A joint drive stands upright in the column of a robot arm, and it needs an outer tube that also carries the arm. The drive is 85 mm across at its widest. It is assembled in the open with its tendons and hoses, so the tube has to pass over it lengthways afterwards.

With heights from the floor, the tube stands on a shoulder at 66 and carries another at 181.5. The lower neighbour has a spigot of 85.94 mm, 4 high, the upper one the same diameter, 3 high. The column is 90 mm outside. Three rods inside pull the two neighbours together.

Two bleed screws in the drive face the same side, 27 mm either way of the middle plane, at height 153. A 3 mm hex key must reach them. The arm above tilts the column with up to 60 N m. The space inside floods, and air must get in and out. Build rate: 20 a year.

Everything has to slide past an 85 mm drive, so the inside is a plain 86 mm bore without lugs or threads. With the column's 90 mm outside, that leaves a 2 mm wall. It is ample: the section has I = 535,000 mm⁴, so 60 N m gives 60,000 × 45 / 535,000 = 5 MPa.

The tube is turned inside and out from 6061-T6 and painted grey on the outside only. Bore and end faces are masked: a coat of 0.05 mm would take 0.1 mm off the bore, and the spigots have only 0.06 mm of play. Water stands inside, so before painting the tube is anodised all over: 0.01 mm of oxide, half of it grown outward, takes only 0.01 mm off the bore. Its ends are faced at 66 and 181.5, since the rods clamp the column through them and they set how square the arm stands. Both ends of the bore are broken by 0.3 mm for the spigots.

Two 8 mm holes, drilled in a jig at height 153, let the key in to the bleed screws. They also let air and water through, though they don't drain what stands below them.

CAD program (build123d, mm):

```python
"""Column sleeve. A plain tube, which is slid over the base drive when its tendons and hoses are in place."""

import math
from collections import namedtuple
from build123d import *

NECK_Z = 184  # roll face of the shoulder housing above the floor
FOLD = 2
PORT_WALL = 5
BLEED_SIDE = 6
BLEED_HIGH = 8
KEY_HOLE = 8
LAND = 12
LUG_R = 3.2


class Ram(namedtuple("Ram", "bore stroke")):
    """The sizes of a cylinder that follow from its bore and its stroke from stop to stop."""

    area = property(lambda c: math.pi * (c.bore - FOLD) ** 2 / 4)
    bonnet = property(lambda c: c.stroke / 2 + 3 + PORT_WALL)
    pin = property(lambda c: c.stroke + 7)  # cross pin behind the piston's crown
    piston = property(lambda c: c.pin + LAND / 2)
    barrel = property(lambda c: c.piston + c.stroke / 2 + 2)
    side = property(lambda c: c.bore / 2 + 3)  # each bore of a twin from its middle
    half = property(lambda c: c.bore / 2 + 3.7)  # half the thickness of a twin's bonnet
    lug = property(lambda c: (round(c.side + math.sqrt((c.bore / 2 + 5) ** 2 - (c.half - LUG_R) ** 2), 1), c.half - LUG_R))


MEDIUM = Ram(36, 43)
COLUMN_R = 45
SLEEVE_BORE = 43
FOOT_TOP = 66
TAIL_Z = 52
BLOCK_Z = TAIL_Z + MEDIUM.barrel + MEDIUM.bonnet
SLEEVE_TOP = NECK_Z - 2.5


def facing(point, normal):
    """A place at point whose z is normal."""
    return Plane(point, z_dir=normal).location


def outline(*points, plane=Plane.XY):
    """A sketch through points; a third figure breaks that corner with a chamfer, or with a radius if it is negative."""
    with BuildSketch() as sketch:
        Polygon(*[p[:2] for p in points], align=None)
        for x, y, size in (p for p in points if len(p) > 2):
            corner = sketch.vertices().sort_by_distance((x, y, 0))[0]
            chamfer(corner, size) if size > 0 else fillet(corner, -size)
    return plane * sketch.sketch


def half_section(*points):
    """The half section of a turned piece, through points (radius, z)."""
    return outline(*points, plane=Plane.XZ)


def cut_holes(places, *profile):
    """Cuts a round hole of that profile (radius, depth) down from each place."""
    points = [(0, 0, -profile[0][1]), *[(r, 0, -depth) for r, depth in profile if r], (0, 0, -profile[-1][1])]
    with Locations(*places):
        add(Solid.revolve(Face(Wire.make_polygon(points)), 360, Axis.Z), mode=Mode.SUBTRACT)


def drilled(places, d, depth, blind=False):
    cut_holes(places, (d / 2, 0), (d / 2, depth), *[(0, depth + 0.3 * d)] * blind)


def key_holes(c, way, z):
    """Over the drive's two bleed screws; c: its cylinders; way: the side, along Y; z: the back of their bonnet. They also pass air and water, but don't drain what stands below them"""
    return [facing((side * (c.side + BLEED_SIDE), way * COLUMN_R, z - BLEED_HIGH), (0, way, 0)) for side in (1, -1)]


with BuildPart() as sleeve:
    revolve(half_section((SLEEVE_BORE, FOOT_TOP, 0.3), (COLUMN_R, FOOT_TOP, 0.3), (COLUMN_R, SLEEVE_TOP, 0.5), (SLEEVE_BORE, SLEEVE_TOP, 0.3)), Axis.Z)
    drilled(key_holes(MEDIUM, -1, BLOCK_Z), KEY_HOLE, COLUMN_R / 2)

result = sleeve.part
```
